- Outer housing of a 20 kg bench instrument, 300 a year. Two hands lift the whole machine by it. No hard moulding tools.
- Datum: bench z = 0, middle x = 0, foremost point y = 0. Envelope 480 x 480 x 520.
- Base plate: top at z = 16, M4 screws from below at x = ±194, y = 130, 250 and 370.
- Contents reach x = ±188 and z = 403.
- Front trim, 3 thick, lies on a plane through y = 0, z = 67 that leans back 18°. Up that slope: a doorway 366 wide up to 269, and a display 165 x 104 centred at 335.
- A silver aluminium strip, 26 deep, fills the doorway from 231 to 269 up the slope. Two M3 screws at x = ±150 hold it from behind, and a door sensor passes through it at x = -176. The door hangs on two hinges, with M3 screws at x = ±194, 41 and 91 up the slope.
- A 1.5 thick panel closes the back, with six M3 screws.
- Right side: mains inlet, cut-out 47.5 x 27.5, at y = 378, z = 43; USB and memory card sockets higher up.
- A rear fan draws fresh air in low at the sides.
- Ethanol wipes.

A large one-piece cover without a hard tool points to polyurethane cast in a soft mould, then painted. Mains parts lie inside, so the resin is a flame-retardant grade rated UL 94 V-1 or better at 4 thick or less, and the order asks for its certificate. Walls are 4 thick, but 12 low down ahead of the side steps, where the core runs straight. The back and underside are open so that the core can draw out, and the inner bosses run in the same direction. Side cores form the slots and openings.

The shell is 452 wide over its carrying rails and 422 elsewhere, 422 deep and 454 high, which puts its top at z = 470. Low on each side the wall steps in by 8, and a cast rail along the top of the step gives the hands a hold; lifting 196 N puts about 33 N on each of six M4 screws. The mains inlet sits in the same step, so its switch stays within the width. Five staggered rows of 2.6 wide slots there let the air in.

The step alone wouldn't be a safe hold for 20 kg: it is only 8 deep and its underside slopes at 45°. With a friction of 0.3, each hand would lift 98 N and also have to press inward with 98 x 0.7 / 1.3 = 53 N, or it would slip off. So each rail is 200 long and 10 thick, with a level underside at z = 76, and reaches out to x = ±226. That makes the hold 23 deep, 20 of it level and 3 the rounded edge, and the width 452, within the 480 allowed.

The front has a 3 deep recess for the trim, and the back a 1.5 deep one for the panel, so both lie flush. Cast polyurethane doesn't hold threads that are undone for service, so brass inserts take the screws: sixteen M3 and six M4.

The part in build123d (millimetres):

```python
"""Shell."""

import math
from build123d import *

def grid(dx, dy, x=0, y=0):
    return [(x + i * dx / 2, y + j * dy / 2) for i in (-1, 1) for j in (-1, 1)]


def row(count, pitch, middle=0):
    return [middle + (k - (count - 1) / 2) * pitch for k in range(count)]


SIDES = (-1, 1)
CLEAR = {3: 3.4, 4: 4.5, 5: 5.5}
CAST_HOLE = 5.5
WIDTH, DEPTH, HEIGHT, CORNER = 422, 422, 470, 40
WALL = 4  # the resin is rated UL 94 V-1 or better at this thickness
LEAN, CHIN, NOSE_Z, SEAM = 18, 31, 67, 0.8
SIN, COS = math.sin(math.radians(LEAN)), math.cos(math.radians(LEAN))
FOOT_H = 10
BASE_T = 6
FLOOR = FOOT_H + BASE_T
STEP, STEP_Y, STEP_Z = 8, 90, 85  # step low on each side, under the carrying rail
GRIP_OUT, GRIP_Y, GRIP_Z, GRIP_R = 15, (135, 335), (76, 86), 3  # carrying rails: 20 of level underside and a rounded edge
VENT_L, VENT_W, VENT_PITCH, VENT_FRONT, VENT_BACK, VENT_ROWS = 13, 2.6, 19, 121, 325, row(5, 7, 44)
TRIM_T, RIM = 3, 2
SKIN = TRIM_T + WALL
OPENING_W = 366
OPENING_LOW = 27.5
LEDGE_LOW = 231
STRIP_TOP = 269
STRIP_T = 26
STRIP_SCREWS = [(s * 150, 256) for s in SIDES]
DOOR_SENSOR = (-176, 237)
JAMB = STRIP_T + WALL
SCREEN_V = 335
SCREEN_W, SCREEN_H, PAD, PCB_T = 165, 104, 12, 1.6  # module behind the fascia
SCREEN_SCREWS = grid(180, 92, 0, SCREEN_V)
USB_V, CARD_V, PORT_DEPTH = 334, 365, 32
PORT_AT = (185, 350)
PORT_HOLES = [(6, s * 32) for s in SIDES]
TONGUE_W = 16.5
INLET_Y, INLET_Z, INLET_CUT, INLET_SCREWS = 378, 43, (47.5, 27.5), [(s * 30, 0) for s in SIDES]
SHELL_SCREWS = [(s * 194, y) for s in SIDES for y in (130, 250, 370)]
INSERTS = {3: (4.2, 6), 4: (5.6, 8)}  # brass inserts: hole and length; their knurl is 0.4 larger than the hole
REAR_T, RIB = 1.5, 10  # rear panel and the ribs that it is screwed to
REAR_SCREWS = [(s * x, z) for s in SIDES for x, z in ((WIDTH / 2 - 2 * WALL, 170), (WIDTH / 2 - 2 * WALL, 320), (110, HEIGHT - 2 * WALL))]
DOOR_W = 364
PIVOT_V = 48
HINGE_HOLES = [(12, -7), (12, 43)]
CHAMBER_W = 370


def upright(x, y, z=0):
    """A place whose z points at the user and whose y points up."""
    return Location((x, y, z), (90, 0, 0))


def sideways(x, y, z=0):
    """A place whose z points to the right and whose y points up."""
    return Location(Plane.YZ.shift_origin((0, y, z)).offset(x))


def at(points, z=0, on=Location()):
    return [on * Pos(x, y, z) for x, y in points]


def under(points, z=0, on=Location()):
    return [place * FLIP for place in at(points, z, on)]


FLIP = Rot(180, 0, 0)
FACE = Location((0, 0, NOSE_Z), (90 - LEAN, 0, 0))
REAR = upright(0, DEPTH - REAR_T)
INLET = sideways(WIDTH / 2 - STEP, INLET_Y, INLET_Z)
PORT = FACE * Pos(*PORT_AT, -PORT_DEPTH - PCB_T)
HINGES = {s: FACE * Pos(s * DOOR_W / 2, PIVOT_V) for s in SIDES}
HINGE_SEATS = [p for s in SIDES for p in under([(s * u, v) for u, v in HINGE_HOLES], -PAD, HINGES[s])]
FRONT_INSERTS = [*under(SCREEN_SCREWS, -PAD, FACE), *under(PORT_HOLES, PCB_T, PORT), *HINGE_SEATS]
HIGH = (Align.CENTER, Align.CENTER, Align.MAX)
CUT = Mode.SUBTRACT


def block(x, y, z, mode=Mode.ADD):
    """A box; each size is a pair of limits, or a width about the middle."""
    spans = [s if isinstance(s, tuple) else (-s / 2, s / 2) for s in (x, y, z)]
    with Locations(tuple(sum(s) / 2 for s in spans)):
        Box(*(abs(b - a) for a, b in spans), mode=mode)


def panel(width, low, top, radius, mode=Mode.ADD):
    with Locations((0, (low + top) / 2)):
        RectangleRounded(width, top - low, radius, mode=mode)


def bore(places, d, depth, mode=CUT):
    with Locations(*places):
        Cylinder(d / 2, depth, align=HIGH, mode=mode)


def hull(inset, front, step_y):
    """The housing's solid form, drawn in by inset all round."""
    face, fold = Plane(FACE).offset(-front), math.radians(LEAN + CHIN)
    slant = lambda z: (step_y + (z - FLOOR) * SIN / COS, z)
    with BuildPart() as body:
        with BuildSketch(face):
            panel(WIDTH - 2 * inset, -200, (HEIGHT - inset - NOSE_Z + front * SIN) / COS, CORNER - inset)
        extrude(amount=2 * DEPTH, dir=(0, 1, 0))
        with BuildSketch(face):
            panel(WIDTH - 2 * inset, (inset - front * math.cos(fold)) / math.sin(fold), 3 * HEIGHT, CORNER - inset)
        extrude(amount=2 * DEPTH, dir=Vector(0, 0, -1).rotate(Axis.X, CHIN), mode=Mode.INTERSECT)
        block(2 * WIDTH, (-1, DEPTH), (FLOOR - inset, 2 * HEIGHT), Mode.INTERSECT)
        for s in SIDES:
            with BuildSketch(Plane.YZ.offset(s * (WIDTH / 2 - inset))) as step:
                Polygon(slant(-20), (DEPTH + 20, -20), (DEPTH + 20, STEP_Z + inset / 2), slant(STEP_Z + inset / 2), align=None)
                fillet(step.vertices().group_by(Axis.Y)[-1].sort_by(Axis.X)[0], 26)
            with BuildSketch(Plane.YZ.offset(s * (WIDTH / 2 - inset - STEP))):
                offset(step.sketch_local, -STEP)
            loft(ruled=True, mode=CUT)
    return body.part


def vents():
    """Middle and length of each slot: staggered rows, cut off along the step's slope."""
    for n, z in enumerate(VENT_ROWS):
        for k in range(12):
            end = VENT_BACK + (n % 2 / 2 - k) * VENT_PITCH
            a, b = max(end - VENT_L, VENT_FRONT + (z - VENT_ROWS[0]) * SIN / COS), min(end, VENT_BACK)
            if b - a > VENT_W:
                yield ((a + b) / 2, z), b - a


def rear_outline(inset):
    x, z = WIDTH / 2 - inset, STEP_Z + inset / 2
    right = [(x - STEP, FLOOR), (x - STEP, z - STEP), (x, z), (x, HEIGHT - inset)]
    with BuildSketch() as outline:
        Polygon(*right, *[(-x, z) for x, z in right[::-1]], align=None)
        fillet(outline.vertices().group_by(Axis.Y)[-1], CORNER - inset)
    return outline.sketch


face = Plane(FACE)
with BuildPart() as core:
    add(hull(WALL, SKIN, -STEP_Y))
    with Locations(*at(REAR_SCREWS, 0, REAR)):
        block(RIB, RIB, 2 * DEPTH, CUT)
    for s in SIDES:
        block((s * (CHAMBER_W / 2 + 3), s * WIDTH), 2 * DEPTH, (0, FLOOR + 11), CUT)  # ledge on the base
    with BuildSketch(*FRONT_INSERTS):
        RectangleRounded(11, 16, 3)  # bosses, which run the way that the core draws
    extrude(amount=-2 * PORT_DEPTH, dir=(0, 1, 0), mode=CUT)
with BuildPart() as grips:
    block(WIDTH + 2 * GRIP_OUT, GRIP_Y, GRIP_Z)  # both rails in one slab, which the core parts
    fillet(grips.edges(), GRIP_R)
with BuildPart() as shell:
    add(hull(0, 0, STEP_Y))
    add(grips.part)
    add(core.part, mode=CUT)
    with Locations(FACE):
        block(OPENING_W + 2 * WALL, (LEDGE_LOW, STRIP_TOP + WALL), (-SKIN, -STRIP_T - WALL))  # trough of the silver strip
        for s in SIDES:
            block((s * OPENING_W / 2, s * (OPENING_W / 2 + WALL)), (PIVOT_V + 14, STRIP_TOP + WALL), (-SKIN, -JAMB))
    with BuildSketch(face):
        panel(WIDTH - 2 * RIM, RIM, (HEIGHT - NOSE_Z) / COS - RIM, CORNER - RIM)
    extrude(amount=-TRIM_T, mode=CUT)
    with BuildSketch(face):
        panel(OPENING_W, OPENING_LOW - 1.5, STRIP_TOP, 1)
        panel(SCREEN_W + 2, SCREEN_V - SCREEN_H / 2 - 1, SCREEN_V + SCREEN_H / 2 + 1, 1)
    extrude(amount=-STRIP_T, mode=CUT)
    with BuildSketch(Plane.XZ.offset(-DEPTH)):
        add(rear_outline(RIM))
    extrude(amount=REAR_T, mode=CUT)
    with BuildSketch(Plane.YZ):
        for middle, length in vents():
            with Locations(middle):
                SlotOverall(length, VENT_W)
    extrude(amount=WIDTH, both=True, mode=CUT)
    with Locations(*[Location((s * (WIDTH / 2 - CORNER - SEAM), 0, NOSE_Z), (CHIN, 0, 0)) for s in SIDES]):
        block(SEAM, 2 * SEAM, (1, -NOSE_Z), CUT)  # seams down the chin
    with Locations(INLET):
        block(*INLET_CUT, (0, -WALL), CUT)
    with Locations(FACE * Pos(WIDTH / 2, USB_V, 3.5 - PORT_DEPTH)):
        block(3 * WALL, 16, 8, CUT)  # USB-A
    with Locations(FACE * Pos(WIDTH / 2, CARD_V, -PORT_DEPTH)):
        block(3 * WALL, TONGUE_W + 1, (-PCB_T - 0.3, 2.3), CUT)  # wide enough for the microSD socket and its board
    bore(at(INLET_SCREWS, 0, INLET), CLEAR[3], WALL)
    bore(at(STRIP_SCREWS, -STRIP_T, FACE), CAST_HOLE, WALL)
    bore(at([DOOR_SENSOR], -STRIP_T, FACE), 6.5, WALL)
    bore(FRONT_INSERTS + under(REAR_SCREWS, 0, REAR), *INSERTS[3])
    bore(under(SHELL_SCREWS, FLOOR), *INSERTS[4])

result = shell.part
```
